A vibrating tray has a flat floor of 1.5 mm stainless sheet, 330 mm wide and 638 mm long. Design the member under its middle that carries the floor and keeps it from drumming. The tray's underside lies 20 mm above the flat top of a spring-borne yoke, 130 mm wide, on which the member rests near the rear; forward of the yoke and its side angles the tray overhangs by 388 mm. Threaded lugs for the tray's bolts are welded against the member's sides, and their bolt axes are 90 mm from the centre line. The tray shakes by 1.8 mm at 50 Hz under 200 N of product. 200 a year.

Left alone, a 1.5 mm floor spanning 330 mm has a natural frequency of about 31 Hz if its edges are free to tilt, and 71 Hz if they are held. The 50 Hz shaking lies between, so the floor could drum. Two lines of support 140 mm apart leave spans of 95, 140 and 95 mm, and the widest comes to about 175 Hz.

A channel gives both lines in one piece. It lies open side up, and its edges are welded to the floor, which closes it to a box. It is 3 mm stainless 304, laser-cut and bent twice, 140 mm wide and 20 mm high to fill the space over the yoke. The web lies flat on all but the outer 2 mm of the yoke at each side.

At 582 mm it runs nearly the whole floor, so the overhang is supported too. The flat sides give the lugs a face to be welded to, 20 mm from their bolts.

CAD program (build123d, mm):

```python
"""Tray saddle."""

from itertools import pairwise
from math import atan2, degrees, tan
from build123d import *

TRAY_T = 1.5
DECK_T = 3
YOKE_TOP = 461
TRAY_FLOOR = 482.5
SADDLE_XS = (640, 1222)
SADDLE_W = 140
SADDLE_H = TRAY_FLOOR - TRAY_T - YOKE_TOP


def left_of(way):
    return Vector(-way.Y, way.X).normalized()


def folded(path, t, spans, view, radius=None):
    """Sheet that lies to the left of a path in the view, bent at each corner. spans: its half width, or for each leg the (from, to) across it at both ends."""
    radius = radius or t
    points = [Vector(*p) for p in path]
    ways = [(b - a).normalized() for a, b in pairwise(points)]
    spans = spans if isinstance(spans, list) else [((-spans, spans),) * 2] * len(ways)
    turns = [0, *(atan2(u.cross(v).Z, u.dot(v)) for u, v in pairwise(ways)), 0]
    radii = [radius + t if turn > 0 else -radius for turn in turns]
    setbacks = [r * tan(turn / 2) for r, turn in zip(radii, turns)]

    def edge(leg, run):
        share = run / (points[leg + 1] - points[leg]).length
        return [points[leg] + ways[leg] * run + Vector(0, 0, a + (b - a) * share) for a, b in zip(*spans[leg])]

    with BuildPart() as sheet:
        for k, way in enumerate(ways):
            start, end = edge(k, setbacks[k]), edge(k, (points[k + 1] - points[k]).length - setbacks[k + 1])
            extrude(Face(Wire.make_polygon(start + end[::-1])), t, dir=left_of(way))
            if turns[k + 1]:
                onward = edge(k + 1, setbacks[k + 1])
                low, high = (Vector(end[0].X, end[0].Y, z) for z in (max(end[0].Z, onward[0].Z), min(end[1].Z, onward[1].Z)))
                section = Face(Wire.make_polygon([low, high, high + left_of(way) * t, low + left_of(way) * t]))
                add(Solid.revolve(section, abs(degrees(turns[k + 1])), Axis(low + left_of(way) * radii[k + 1], (0, 0, turns[k + 1]))))
    return sheet.part.transform_shape(view.reverse_transform)


half = SADDLE_W / 2
with BuildPart() as saddle:
    add(folded([(-half, SADDLE_H), (-half, 0), (half, 0), (half, SADDLE_H)], DECK_T, [((0, SADDLE_XS[1] - SADDLE_XS[0]),) * 2] * 3, Plane.YZ, radius=4))

result = saddle.part
```
